- End fitting that joins a braided hose to a toilet valve's outlet.
- Hose: 8 mm bore, 12 mm outside. A steel ferrule is crimped over it from 4 to 10.2 mm behind the fitting's shoulder. The ferrule's floor is 0.4 mm thick; its hole passes 9.1 mm and can be closed to 8.2 mm.
- Coupling nut: its floor is 1.5 mm thick with a 10.3 mm bore. It must turn freely and pull the fitting to the valve. It goes on over the hose end, mouth first, so what it pulls on must pass its 9/16-24 thread, 13.1 mm inside. Only the relief at its floor, 1.7 mm long, is 14.7 mm wide.
- Gasket: 7.6 mm bore, 12.8 mm outside, 3.2 mm high, carried on the fitting.
- Valve outlet: a 9.6 mm socket behind a 12 mm mouth.
- 20 bar, a 100 N pull from the hose, and at most 10 kPa lost at 8 L/min.

All of it is round, so it is turned and drilled from brass CW617N bar. The 6.2 mm bore carries 8 L/min at 4.4 m/s. With a loss factor of 0.7 that costs about 7 kPa, and it still leaves walls of 0.8 mm or more, except at the nose's lead-in, where 0.7 mm is left.

The 8 mm tail has five barbs, 8.6 mm across, that bite into the liner. At the shoulder, a groove 8.2 mm across and 0.6 wide lies behind a 9.1 mm rib. The ferrule's floor closes into it, so the hose's pull goes to metal.

The nut turns on a 10 mm journal, 2 mm long, which gives it 0.5 mm of end play. It pulls on a collar 12.8 mm across and 1.2 thick, which passes the nut's thread with 0.3 mm to spare and whose other face backs the gasket. The gasket stretches by 0.4 mm on an 8 mm nose. The nose is 4 mm long, passes right through the gasket and has a small lead-in.

The part in CadQuery (millimetres):

```python
"""Valve insert."""

import cadquery as cq

FERRULE_R = 1.2
CRIMP_FROM = 4
TAIL_L, TAIL_D, TAIL_TIP_D, TAIL_BORE, BARBS, BARB_H = 16, 8, 7.8, 6.2, 5, 0.3
LOCK_D, LOCK_W, LOCK_RIB_D = 8.2, 0.6, 9.1  # the groove and rib that the ferrule's floor is closed into
COLLAR_D, COLLAR_T, SWIVEL_D, SWIVEL_PLAY, NOSE_D, NOSE_L = 12.8, 1.2, 10, 0.5, 8, 4
NUT_FLOOR = 1.5


def half_section(*points):
    """The half section of a round piece, from (diameter, height) points."""
    return cq.Workplane("XZ").polyline([(d / 2, z) for d, z in points]).close()


BARB_PITCH = (TAIL_L - CRIMP_FROM) / BARBS
TAIL = [(TAIL_TIP_D, TAIL_L),
        *[p for n in range(1, BARBS + 1) for p in ((TAIL_D + 2 * BARB_H, TAIL_L - n * BARB_PITCH + BARB_H), (TAIL_D, TAIL_L - n * BARB_PITCH))],
        (TAIL_D, FERRULE_R), (LOCK_RIB_D, FERRULE_R), (LOCK_RIB_D, LOCK_W)]
VALVE_COLLAR = -SWIVEL_PLAY - NUT_FLOOR
VALVE_TIP = VALVE_COLLAR - COLLAR_T - NOSE_L
VALVE_NOSE = [(NOSE_D - 0.4, VALVE_TIP), (NOSE_D, VALVE_TIP + 0.5)]
collar = VALVE_COLLAR
nose = VALVE_NOSE

insert = half_section(
    (TAIL_BORE, TAIL_L), *TAIL, (LOCK_D, LOCK_W), (LOCK_D, 0), (SWIVEL_D, 0), (SWIVEL_D, collar), (COLLAR_D, collar),
    (COLLAR_D, collar - COLLAR_T), (NOSE_D, collar - COLLAR_T), *reversed(nose), (TAIL_BORE, nose[0][1]),
).revolve(360, (0, 0, 0), (0, 1, 0))

result = insert
```
